- Five of these stand radially in the ring of a hand die stock, clamp a round threading die and drive it: 100,000 a year.
- Datum: the ring's bore, 12.55 mm from its axis. The wall is 3.7 mm thick, tapped M5 x 0.8 right through and countersunk to 5.3 mm outside.
- The point seats in a 90 degree notch or dimple in the die, about 2 mm inside the bore, and must press there before anything meets the ring.
- For a die change it draws back flush with the bore and must still be held by the wall.
- Turned by fingers first, then by a flat screwdriver at up to 1 N m. It must hold its setting.
- Side load at the point: about 210 N, reversing, against a hardened die.
- The ring's faces lie 4.5 mm or more from the screw's axis; nothing may stand beyond them.
- Oil and steel chips.

At 100,000 a year, cold heading from boron steel wire pays, with neck, knurl and thread rolled. The screw is hardened because its point works against a hard die, then blackened and oiled.

It is 9 mm long under the head. With the point 2 mm inside the bore, the head still stands 3.3 mm off the ring, so the die takes the clamping force. Drawn back flush, it keeps about 1.6 mm of full thread in the wall.

The 90 degree cone matches the die's seats and ends in a 1.2 mm flat. Heading that shape would take over 90 % off the wire's area, too much for a die, so the point is cut before hardening.

A 4 mm neck clears the crests of the ring's thread and lets the head run right in. The head is 6.8 mm across, inside the ring's faces, with 24 knurl grooves for the fingers and a 1.2 mm slot for the screwdriver.

CAD program (FreeCAD, mm):

```python
"""Die screw."""

import math

import FreeCAD as App
import Part
from FreeCAD import Vector

screw_d, screw_pitch = 5, 0.8  # M5, to ISO 2568; the ring's wall gives it four turns
screw_l = 9
point_flat_d = 1.2
point_l = (screw_d - point_flat_d) / 2  # a 90 degree cone, as the die's notch and dimples
neck_d = 4  # clears the crests of the ring's thread, so that the head can seat
neck_r = 0.2
head_d = 6.8
head_h = 3.8
head_crown = 0.7
head_edge_r = 0.6
knurl_teeth, knurl_depth = 24, 0.25
slot_w, slot_depth = 1.2, 1.5

crown_r = ((head_d / 2) ** 2 + head_crown**2) / (2 * head_crown)
crown_mid = Vector(head_d / 4, 0, head_h - crown_r + math.sqrt(crown_r**2 - (head_d / 4) ** 2))


def circles(radius):
    """Filter for the circular edges of this radius."""
    return lambda e: (
        not e.Degenerated and isinstance(e.Curve, Part.Circle) and abs(e.Curve.Radius - radius) < 1e-4
    )


# Half the screw, with the head's underside at z = 0 and the point below it.
points = [
    Vector(x, 0, z)
    for x, z in [
        (0, -screw_l), (point_flat_d / 2, -screw_l), (screw_d / 2, point_l - screw_l), (screw_d / 2, -screw_pitch),
        (neck_d / 2, -screw_pitch), (neck_d / 2, 0), (head_d / 2, 0), (head_d / 2, head_h - head_crown),
    ]
]
top = Vector(0, 0, head_h)
crown = Part.Arc(points[-1], crown_mid, top).toShape()
axis = Part.LineSegment(top, points[0]).toShape()
profile = Part.Wire(Part.makePolygon(points).Edges + [crown, axis])
screw = Part.Face(profile).revolve(Vector(0, 0, 0), Vector(0, 0, 1), 360)
screw = screw.makeFillet(head_edge_r, list(filter(circles(head_d / 2), screw.Edges)))
neck_edges = [e for e in filter(circles(neck_d / 2), screw.Edges) if abs(e.Curve.Center.z) < 1e-4]
screw = screw.makeFillet(neck_r, neck_edges)

# straight knurl of 90 degree grooves
groove = Part.Face(Part.makePolygon([
    Vector(head_d / 2 + knurl_depth, 0, 0),
    Vector(head_d / 2, knurl_depth, 0),
    Vector(head_d / 2 - knurl_depth, 0, 0),
    Vector(head_d / 2, -knurl_depth, 0),
    Vector(head_d / 2 + knurl_depth, 0, 0),
])).extrude(Vector(0, 0, head_h))
knurl = [
    groove.rotated(Vector(0, 0, 0), Vector(0, 0, 1), i * 360 / knurl_teeth)
    for i in range(knurl_teeth)
]
slot = Part.makeBox(2 * head_d, slot_w, head_h, Vector(-head_d, -slot_w / 2, head_h - slot_depth))

result = screw.cut(knurl).cut(slot)
Part.show(result)
```
